If a lift truck's forks land on an obstacle, the lift chain goes slack and can climb off its sheave. This part prevents that. It lies on the mast's head plate, over the window through which the sheave and chain rise.

From the sheave's axis:
- Head plate's top face: 70.8 mm above
- Chain's outer edge on the sheave: radius 67.6 mm. The chain must rise 10.5 mm to clear the sheave's rims.
- Window: 144 mm along the chain, 68.8 mm across it
- Two M6 threads in the head plate, 44 mm to each side across the chain

The chain never touches the part in normal running. Allow 1 kN upward when a slack chain snatches. The part must come off for chain changes. Each truck has two chains; 120 parts a year, used indoors.

All that is needed is a lid that the chain can't lift past. A flat S235 plate, laser-cut and zinc-plated, lies across the window and leaves 3.2 mm over the chain, well under the 10.5 mm that it needs to escape.

Along the chain the plate is 60 mm. The chain curves away from it, and at the plate's ends the gap has grown to 10.3 mm, so more length would hold nothing. Across the chain it is 108 mm, which rests about 20 mm on the head plate at each side.

Two 6.6 mm holes, 88 mm apart, take M6 screws from above, so it comes off with one key. With 1 kN in the middle of that span, 6.35 mm of thickness gives 1,000 x 88 / 4 / 403 = 55 MPa. The corners are rounded to 8 mm.

The part in build123d (millimetres):

```python
"""Chain keeper. The middle of its underside is the origin, 70.8 mm above the sheave's axis; x runs along the chain."""

from build123d import *

T6 = 6.35
CLEAR = {3: 3.4, 4: 4.5, 5: 5.5, 6: 6.6, 8: 9, 10: 11, 12: 13.5, 16: 17.5, 20: 22}  # ISO 273 medium
UP = (0, 0, 1)
FORE = (1, 0, 0)
LEFT = (0, 1, 0)
SIDES = (1, -1)  # left, right
KEEPER = (60, 108)
KEEPER_SCREW = 44


def outline(*corners):
    """A sketch through corners (u, v), or (u, v, radius) where one is rounded."""
    with BuildSketch() as sketch:
        Polygon(*[c[:2] for c in corners], align=None)
        for u, v, radius in (c for c in corners if len(c) == 3):
            fillet(sketch.vertices().sort_by_distance((u, v, 0))[0], radius)
    return sketch.sketch


def facing(at, way, across=None):
    """A place whose z axis points that way."""
    return Plane(at, x_dir=across or (LEFT if abs(way[0]) > 0.9 else FORE), z_dir=way).location


def bosses(points, d, length, way=UP, mode=Mode.ADD):
    """Feature: round bosses that start at the points."""
    with Locations(*[facing(p, way) for p in points]):
        Cylinder(d / 2, length, align=(Align.CENTER, Align.CENTER, Align.MIN), mode=mode)


def holes(points, d, depth, way=UP):
    """Feature: holes that start at the points and run that way."""
    bosses(points, d, depth, way, Mode.SUBTRACT)


def plate(t, *corners):
    """Feature: a plate of that outline, from z = 0 up."""
    extrude(outline(*corners), t, dir=UP)


def about(middle, size):
    return middle - size / 2, middle + size / 2


def rectangle(u, v, *radius):
    return [(u[0], v[0], *radius), (u[1], v[0], *radius), (u[1], v[1], *radius), (u[0], v[1], *radius)]


with BuildPart() as keeper:
    plate(T6, *rectangle(about(0, KEEPER[0]), about(0, KEEPER[1]), 8))
    holes([(0, s * KEEPER_SCREW, 0) for s in SIDES], CLEAR[6], T6)

result = keeper.part
```
